Design the block that joins a sack gripper to its robot. It sits between two flat aluminium plates, 27 mm apart: the robot's above, 206 x 226 mm, and the gripper's below.

Take the centre as origin. Twelve M8 screws pass down through the upper plate into the lower one at x = ±90, y = ±72, ±88 and ±104. Two 8 mm dowels at (±90, 0) must stay in the block when the gripper is taken off. Six M10 screws end at the upper plate's underside, on a 95 mm radius, the first at 20 degrees; their tips may stand a little proud. Four M8 screw heads, 8 mm high, stand on the lower plate at (±48, ±15).

Gripper and sack weigh up to 120 kg, and braking adds about 0.5 kN m. Keep it light. Sixty a year.

All the fixings lie along the two long sides and most of the obstacles between them, so the block becomes a frame. I mill it 27 mm thick from 6061-T6 plate, 206 x 226 outside, with a pocket of 158 x 202 right through. It weighs about 1.0 kg, where a solid block would weigh 3.4.

The long walls are 24 mm thick because they hold the screws and dowels; the end walls need only 12. The screw rows are 180 mm apart, so 0.5 kN m pulls one side with 2.8 kN, or 0.46 kN for each of its six screws. The weight, 1.2 kN on all twelve, adds 0.1 kN to each. That makes about 0.6 kN, which is little for an M8.

The pocket clears the four heads below and four of the six M10 tips. The other two fall on the walls, and get 11 mm holes. The dowel holes are 7.98 mm, a press fit, so the pins stay here and slide in both plates. Pocket corners of 12 mm radius let a stout cutter go down the full depth.

The model, in CadQuery:

```python
"""Adapter. Its centre is at x = y = 0 and its underside, on the gripper's plate, at z = 0; z is up."""

from math import cos, radians, sin
import cadquery as cq

def polar(radius, angle, about=(0, 0)):
    return about[0] + radius * cos(radians(angle)), about[1] + radius * sin(radians(angle))


METRIC = {3: (5.5, 3, 2.5, 0.5, 3.4), 4: (7, 4, 3, 0.7, 4.5), 5: (8.5, 5, 4, 0.8, 5.5), 6: (10, 6, 5, 1, 6.6), 8: (13, 8, 6, 1.25, 9),
          10: (16, 10, 8, 1.5, 11), 12: (18, 12, 10, 1.75, 13.5), 16: (24, 16, 14, 2, 17.5)}
DOWEL_PRESS = 0.02
TOOL_BOLTS = (95, 6, 20)
ADAPTER = (206, 226, 27)
ADAPTER_WALL, ADAPTER_BOLTS = 24, (90, (-104, -88, -72, 72, 88, 104))
ADAPTER_DOWEL, ADAPTER_PINS = (8, 40), [(side * ADAPTER_BOLTS[0], 0) for side in (1, -1)]


def circle_of(radius, count, start=0):
    return [polar(radius, start + 360 * k / count) for k in range(count)]


ADAPTER_HOLES = [(side * ADAPTER_BOLTS[0], y) for side in (1, -1) for y in ADAPTER_BOLTS[1]]

opening = (
    cq.Workplane("XY")
    .box(ADAPTER[0] - 2 * ADAPTER_WALL, ADAPTER[1] - ADAPTER_WALL, ADAPTER[2], centered=(True, True, False))
    .edges("|Z").fillet(12)
)

block = (
    cq.Workplane("XY")
    .box(*ADAPTER, centered=(True, True, False))
    .edges("|Z").fillet(4)
    .cut(opening)
    .faces(">Z").workplane(origin=(0, 0, 0))
    .pushPoints(ADAPTER_HOLES).hole(METRIC[8][4])
    .pushPoints(circle_of(TOOL_BOLTS[0], 2, TOOL_BOLTS[2])).hole(METRIC[10][4])  # room for the tips of two of the M10 screws
    .pushPoints(ADAPTER_PINS).hole(ADAPTER_DOWEL[0] - DOWEL_PRESS)
)

result = block
```
